Two drawers sit side by side under a cabinet's deck, and this upright separates them. The floor panel and the deck are 198 mm apart. The cabinet's sides are 1,050 mm apart inside, and each drawer with its slides needs a bay 514 mm wide.

Take x from the cabinet's centre, y from its front and z from the floor panel. From below and above come 34 mm cam bolts at x 2, y 88 and 344, and 8 mm dowels at x 2, y 120 and 312. A ball slide is screwed to each face with 6.3 mm Euro screws, which go 10 mm in at z 94, y 55, 183 and 343. A child may climb on an open drawer, so allow 180 N from each slide. The drawer fronts end at y 16 and the back sheet starts at y 381. We build 800 cabinets a year.

Taking two bays of 514 mm from 1,050 leaves 22 mm for this board. That suits the slides: their screws go in 10 mm from each face on the same axis, and 2 mm remains between the tips. One 5 mm hole drilled right through therefore serves both slides.

MDF is enough, since the board is short and mostly in compression. It is sawn to 360 x 198 mm and reaches from the back sheet to 5 mm behind the drawer fronts.

At head and foot, two cams and two dowels hold it. The pockets open on the right face, 9 mm from the bolt line, and at 13.5 deep they leave 8.5 mm of board. They sit 34 mm from the ends, clear of the slides at mid-height.

The model, in OpenSCAD:

```openscad
/* Divider. Its rear edge is at y = 0, which is 381 mm behind the cabinet's front, so the board lies at negative y. */

$fn = 96;

FRAME = 25;  // sides, corners, top and bottom
BOARD = 18;  // deck and shelves, of veneered plywood, as MDF would creep over this span
DECK_D = 360;
DIVIDER_T = 22;
BACK_Y = 381;
LEG_H = 150;
PAD_T = 3;
GAP = 2;  // round the fronts
REVEAL = 6;  // between doors and drawers
DOOR_T = 16;
FRONT_H = 202;
BOX_H = 168;
BOX_LIFT = 10;
CAM_D = 15;  // 15 mm cam on a 34 mm bolt
CAM_SETBACK = 34;
CAM_AXIS = 9;
CAM_POCKET = 13.5;
BOLT_HOLE = 8;
CAM_Y = [88, 344];
DOWEL_Y = [120, 312];
DOWEL_D = 8;
EDGE_BORE = 24;
PILOT = [[3, 2.1], [3.5, 2.5], [4, 2.8], [6.3, 5]];  // by screw size
RAIL_HOLE_X = [37, 165, 325];
EURO_D = 6.3;
BASE_Z = PAD_T + LEG_H;
FLOOR_Z = BASE_Z + FRAME;
DOOR_Z = FLOOR_Z + GAP + FRONT_H + REVEAL;
SLIDE_Y = DOOR_T + GAP;
DECK_Z = DOOR_Z - REVEAL / 2;  // heights of deck and shelves are to mid-thickness
DIVIDER_H = DECK_Z - BOARD / 2 - FLOOR_Z;
BOX_Z = FLOOR_Z + BOX_LIFT + BOX_H / 2;
SEAM_X = DIVIDER_T / 2 - CAM_AXIS;
eps = 0.01;

// Hole going up from z = 0, open at the bottom
module bore(d, depth) {
    translate([0, 0, -eps])
        cylinder(d = d, h = depth + eps);
}

// The same hole in the foot and the head of the board
module edge_bores(d, depth, spots) {
    for (y = spots)
        translate([SEAM_X, y - BACK_Y, 0]) {
            bore(d, depth);
            translate([0, 0, DIVIDER_H])
                mirror([0, 0, 1])
                    bore(d, depth);
        }
}

module cams() {
    for (y = CAM_Y, z = [CAM_SETBACK, DIVIDER_H - CAM_SETBACK])
        translate([DIVIDER_T / 2, y - BACK_Y, z])
            rotate([0, -90, 0])
                bore(CAM_D, CAM_POCKET);
}

module rail_holes() {
    for (x = RAIL_HOLE_X)
        translate([-DIVIDER_T / 2, SLIDE_Y + x - BACK_Y, BOX_Z - FLOOR_Z])
            rotate([0, 90, 0])
                bore(lookup(EURO_D, PILOT), DIVIDER_T + eps);
}

module divider() {
    difference() {
        translate([-DIVIDER_T / 2, -DECK_D, 0])
            cube([DIVIDER_T, DECK_D, DIVIDER_H]);
        cams();
        edge_bores(BOLT_HOLE, CAM_SETBACK, CAM_Y);
        edge_bores(DOWEL_D, EDGE_BORE, DOWEL_Y);
        rail_holes();  // through, for both slides
    }
}

divider();
```
